A lifting crank is built from plates on a 56 mm tube, and each plate turns fork lift into push on a rod. With the tube's axis as datum and the long arm level, the frame's pivot pin lies 210 mm forward, and the rod's pin 25 mm forward and 51 mm down. Both pins are 20 mm. Two plates stand 32 mm apart round each rod, and the crank swings 16.6° either way. At pick-up one plate takes 19 kN at the rod's pin, balanced by 4 kN at the pivot. With two pairs in each truck, 800 plates are needed a year.

All three centres lie in one plane, so I cut the plate from 12 mm S355 and wrap its outline round three circles: 40 mm radius at the tube, 22 at the pivot and 20 at the rod. That puts depth where the moment is. At the edge of the tube's boss, 170 mm from the pivot, the arm is at least 73 mm deep, so 4,000 × 170 / (12 × 73² / 6) ≈ 64 MPa.

At the rod's pin the bearing pressure is 19,000 / (20 × 12) ≈ 79 MPa, and nearly 19 mm of steel is left between that hole and the tube's.

The tube's hole is 56.3 mm, an easy fit for welding. Weld heat pulls plates about, so both pin holes are reamed only afterwards, in line through each pair.

CAD program (FreeCAD, mm):

```python
"""Crank plate."""

import math
import FreeCAD as App
import Part
from FreeCAD import Vector

CRANK_ARM = 210
CRANK_LEVER = (-25, -51)
CRANK_TUBE_D = 56
HANGER_END = 22
LUG_T = 12
ROD_HOLE = 20


def hull(*rounds):
    """A face wrapped round circles (u, v, radius), given anticlockwise; radius 0 is a corner."""
    normals, edges = [], []
    for a, b in zip(rounds, rounds[1:] + rounds[:1]):
        normals.append(math.atan2(b[1] - a[1], b[0] - a[0]) - math.acos((a[2] - b[2]) / math.dist(a[:2], b[:2])))
    rim = lambda c, angle: Vector(0, c[0] + c[2] * math.cos(angle), c[1] + c[2] * math.sin(angle))
    for k, circle in enumerate(rounds):
        start, end = normals[k - 1], normals[k]
        if circle[2]:
            middle = start + (end - start) % math.tau / 2
            edges.append(Part.Arc(rim(circle, start), rim(circle, middle), rim(circle, end)).toShape())
        edges.append(Part.LineSegment(rim(circle, end), rim(rounds[(k + 1) % len(rounds)], end)).toShape())
    return Part.Face(Part.Wire(edges))


def discs(spots, d):
    return [Part.makeCylinder(d / 2, LUG_T, Vector(-LUG_T / 2, u, v), Vector(1, 0, 0)) for u, v in spots]


def make_crank_plate():
    profile = hull((0, 0, 40), (-CRANK_ARM, 0, HANGER_END), (*CRANK_LEVER, 20))
    plate = profile.translated(Vector(-LUG_T / 2, 0, 0)).extrude(Vector(LUG_T, 0, 0))
    holes = discs([(0, 0)], CRANK_TUBE_D + 0.3)
    holes += discs([(-CRANK_ARM, 0), CRANK_LEVER], ROD_HOLE)
    return plate.cut(holes)


result = make_crank_plate()
Part.show(result)
```
